Two chains draw a wooden pallet, 1,200 mm wide and 800 mm deep, against stops at 0.12 m/s. A guide along one side brings it into line. Measure from the stops' face and from the side edge of a pallet that sits true.

- Two posts carry the guide, 60 and 500 mm from the stops and 18 mm outside the pallet's edge. Their tops are 3 mm above the chains.
- Each post is a 43 mm spacer, 28 mm across, on a 6 mm plate with an M6 thread. Stock screws are M6 × 60 cap screws.
- A true pallet must pass with about 5 mm to spare.
- A pallet that arrives 20 mm off to this side must be led in, not stopped.
- It must touch the pallet's bottom boards, which reach 22 mm above the chains.
- Forty are needed a year.

Bright S235 bar of 25 mm, sawn and drilled, is enough here. On its posts the bar's face lies 18 − 12.5 = 5.5 mm from a true pallet, and its middle is level with the bottom boards.

With their tops 3 mm above the chains, the posts spoil this. They stand 18 − 14 = 4 mm from a true pallet, 1.5 mm proud of the bar's face. So a true pallet has only 4 mm to spare, and one that slides along the bar runs against a post. The designer of the infeed's frame is therefore asked to weld the posts' two plates 5 mm lower. Their tops then lie about 2 mm below the chains, where the pallet passes over them, and the bar's 5.5 mm is what a true pallet has to spare. The bar's middle lies 11 mm above the chains, halfway up the bottom boards. The spacers keep their 43 mm, as the same piece is used at three of the machine's drives. The guide and its screws suit either height.

The far end is mitred at 30° to the bar's length, on the pallet's side. The cut crosses the whole bar, so it catches a pallet up to 5.5 + 25 = 30 mm out of line and eases it across over 43 mm of travel. A square end would stop anything more than 5.5 mm off. The bar is 600 mm long at its tip, which leaves 100 mm beyond the second post.

The two 6.6 mm holes are counterbored 11 mm wide and 15 mm deep, far deeper than the head needs. That leaves 10 mm of bar under the head. With the 43 mm spacer, the M6 × 60 screw then has 7 mm left and fills the 6 mm thread.

The model, in CadQuery:

```python
"""Feed guide. Its far end is mitred to lead the pallet in.

z runs along the bar's middle from the stops' face; +x points to the pallet, whose edge lies at x = 18, and -y is up.
"""

import math
import cadquery as cq

POST_SCREWS = (60, 500)
GUIDE_TIP, GUIDE_LEAD = 600, 30
DIAMETER = 25

part = cq.Workplane("XY").circle(DIAMETER / 2).extrude(GUIDE_TIP + 1)

# Counterbored M6 clearance holes, 15 deep from the bar's crest; they start 1 mm above it
part = (
    part.copyWorkplane(cq.Workplane("XZ", origin=(0, -DIAMETER / 2 - 1, 0)))
    .pushPoints([(0, z) for z in POST_SCREWS])
    .cboreHole(6.6, 11, 15 + 1)
)

# Mitre, GUIDE_LEAD from the bar's axis
slope = 1 / math.tan(math.radians(GUIDE_LEAD))
mitre = (
    cq.Workplane("XZ")
    .polyline([
        (-DIAMETER / 2 - 1, GUIDE_TIP + slope),
        (DIAMETER / 2 + 1, GUIDE_TIP - (DIAMETER + 1) * slope),
        (DIAMETER / 2 + 1, GUIDE_TIP + slope),
    ])
    .close()
    .extrude(DIAMETER, both=True)
)

result = part.cut(mitre)
```
